- Two of these lie on each other in a battery's vent plug. They make the gas turn so that acid mist settles and runs back.
- Both are to come from one tool, and a wrongly turned one must show at assembly.
- Datum: floor of the plug's cup, z = 0.
- Cup: 32 mm bore. Two half-round keys, 2 mm in diameter, stand on opposite sides of its wall.
- Below: the floor has an opening of 19.6 mm that leads down to the acid.
- Above: a dome with a 27 mm bore sits at z = 11 and shuts the pair in.
- Gas: up to 16 L/h. The free way must be at least 30 mm² everywhere.
- Sulphuric acid mist, up to 50 °C.
- 40,000 a year.

Each baffle is a disc on a short skirt, 5.3 mm high, so two fill 10.6 of the 11 mm. They are injection moulded in ABS, which stands the mist. The rim is 31.6 mm in diameter, wider than the dome's bore, and so cannot escape.

A 7 mm hole sits 6 mm off centre. Its 38 mm² pass 16 L/h at only 0.12 m/s. The top is dished by 0.8 mm towards the hole, so settled acid finds it. A gap 4 mm wide in the skirt drains the ring outside.

Two notches fit the keys and allow two positions, half a turn apart. A peg 2 mm high decides between them: the upper baffle seats only with its skirt's gap over the lower one's peg, and then the holes are opposite. Turned wrongly, it stands 2 mm high and the dome will not go down. A flat on the rim keeps the gate's stub off the cup.

The model, in build123d:

```python
"""Baffle. A dished disc on a skirt, drained by a hole off its centre. Two make the labyrinth: the upper one seats
only with its skirt's gap over the lower one's peg, and then their holes are opposite."""

from math import radians, tan
from build123d import *

DRAFT = 1
EDGE = 0.5
CUP_D = 37
CUP_H = 11
PLUG_WALL = 2.5
BAFFLES, BAFFLE_WALL, BAFFLE_HOLE, BAFFLE_PLAY, KEY_D = 2, 1.5, 7, 0.2, 2
BAFFLE_SKIRT_D, BAFFLE_FALL, DRAIN_W = 25, 0.8, 4
BAFFLE_H = CUP_H / BAFFLES - BAFFLE_PLAY
GATE_FLAT = CUP_D / 2 - PLUG_WALL - BAFFLE_PLAY - EDGE  # keeps the gate's vestige off the cup's wall


def lean(height, angle=DRAFT):
    return height * tan(radians(angle))


def turned(*points):
    """The solid that an outline of (radius, z) sweeps about z; a third number rounds that corner."""
    with BuildPart() as part:
        with BuildSketch(Plane.XZ) as section:
            with BuildLine():
                Polyline(*[p[:2] for p in points], close=True)
            make_face()
            for r, z, radius in (p for p in points if len(p) == 3):
                fillet(section.vertices().sort_by_distance((r, z, 0))[0], radius)
        revolve(axis=Axis.Z)
    return part.part


cup, skirt, w = CUP_D / 2 - PLUG_WALL, BAFFLE_SKIRT_D / 2, BAFFLE_WALL
r, under, hole_x = cup - BAFFLE_PLAY, BAFFLE_H - w - BAFFLE_FALL / 2, skirt - 2 * w - BAFFLE_HOLE / 2
with BuildPart() as baffle:
    add(turned((skirt - w, 0), (skirt - lean(under), 0), (skirt, under), (r, under), (r, BAFFLE_H), (0, BAFFLE_H), (0, under),
               (skirt - w - lean(under), under)))
    split(bisect_by=Plane.YZ.offset(GATE_FLAT), keep=Keep.BOTTOM)
    for x, z, radius in ((0, BAFFLE_H, skirt - 1.5 * w), (hole_x, BAFFLE_H - BAFFLE_FALL, BAFFLE_HOLE / 2)):
        with BuildSketch(Plane.XY.shift_origin((x, 0, 0)).offset(z)):
            Circle(radius)
    loft(mode=Mode.SUBTRACT)
    with Locations((hole_x, 0)):
        Hole(BAFFLE_HOLE / 2)
    with PolarLocations(cup, 2, start_angle=90):
        Hole(KEY_D / 2 + BAFFLE_PLAY)
    with Locations((0, skirt, under / 2)):  # the gap also drains the ring outside the skirt
        Box(DRAIN_W, 3 * w, under, mode=Mode.SUBTRACT)
    with BuildSketch(Plane.XY.offset(BAFFLE_H)):
        with Locations((0, w / 2 - skirt)):
            Circle(KEY_D / 2)
    extrude(amount=KEY_D, taper=DRAFT)

result = baffle.part
```
